Please design the ring that seals the ball of a hydraulic diverter valve against an outlet. There are two in each valve, one on either side, so 40,000 a year.

Take the ball's centre as datum, on the outlet's axis. The ball is 24 mm (±0.01), polished and hard, with 13 mm openings whose edges are rounded by 0.5. It floats and turns a quarter turn against the ring. The ring sits in a steel pocket 21 mm in diameter. The pocket's mouth is 9 mm from the datum and its floor 12.5 (±0.03), with a 13 mm flow hole through it.

Supply pressure of 315 bar pushes the ball on the shut side with about 5.9 kN. The ring must also seal when there is almost no pressure, with no other piece to press it. Oil runs from -20 to +80 °C. Turning must stay light.

To seal without pressure the ring has to be its own spring. It is turned from acetal rod, which slides well on a polished ball.

The face is an arc of 16 mm radius, flatter than the ball's 12, and first touches the ball 6.9 mm off the axis, near the bore. The back is hollow by 0.15 mm inside a 19.4 mm circle, so it rests near the rim. Pushed at the bore and held at the rim, the ring bends like a disc spring.

Drawn free, it is 0.05 too thick at the ball and 0.05 at the back, so assembly squeezes it by 0.10. With the ring held to ±0.03 and its neighbours at their worst, 0.035 remains.

At full pressure the back beds flat. The supply oil presses on the ring as well as on the ball, over all that the back seals off, a 19.9 mm circle: 31.5 MPa x 311 mm² = 9.8 kN, and 9.8 kN / 178 mm² = 55 MPa. Acetal yields at some 40 MPa at 80 °C, and the ring is free to creep toward the bore, so the squeeze will fall with age. How fast must still be tested, at 315 bar and 80 °C, before the ring is released. The outside is 20.7 mm, which leaves 0.3 to swell.

CAD program (FreeCAD, mm):

```python
"""Seat."""

import math
import FreeCAD as App
import Part
from FreeCAD import Vector

BORE = 13  # flow bore
EDGE = 0.4
BALL_D = 24
SEAT_D, SEAT_FRONT, SEAT_BACK = 21, 8, 12.5  # from the ball's centre; the pocket's floor is at SEAT_BACK, held to +-0.03
SEAT_R, SEAT_TOUCH = 16, 35  # its face is flatter than the ball, and first touches it so many degrees off the axis
SEAT_DISH, SEAT_LAND = 0.15, 19.4  # its back is hollow inside this diameter: it gives like a disc spring, and pressure beds it
SEAT_PLAY = 0.3  # room to swell
SEAT_PRELOAD, SEAT_PROUD = 0.05, 0.05  # drawn free, and held to +-0.03: assembly squeezes it by these, at the ball and at its back


def seat_centre():
    """(radius, z) of the centre of the arc that forms the seat's face."""
    beyond, touch = BALL_D / 2 - SEAT_R, math.radians(SEAT_TOUCH)
    return beyond * math.sin(touch), beyond * math.cos(touch) - SEAT_PRELOAD


def seat_back():
    """The seat's back, from its bore to its rim."""
    rim, back = (SEAT_D - SEAT_PLAY) / 2, SEAT_BACK + SEAT_PROUD
    return [(BORE / 2, back - SEAT_DISH), (SEAT_LAND / 2, back), (rim - EDGE, back), (rim, back - EDGE)]


front = [((SEAT_D - SEAT_PLAY) / 2, SEAT_FRONT), (BORE / 2, SEAT_FRONT)]
outline = Part.makePolygon([Vector(r, 0, z) for r, z in [*front, *seat_back(), front[0]]])
r, z = seat_centre()
circle = Part.makeCircle(SEAT_R, Vector(r, 0, z), Vector(0, 1, 0))
profile = Part.Face(outline).cut(Part.Face(Part.Wire(circle))).Faces[0]
seat = profile.revolve(Vector(0, 0, 0), Vector(0, 0, 1), 360)

result = seat
Part.show(result)
```
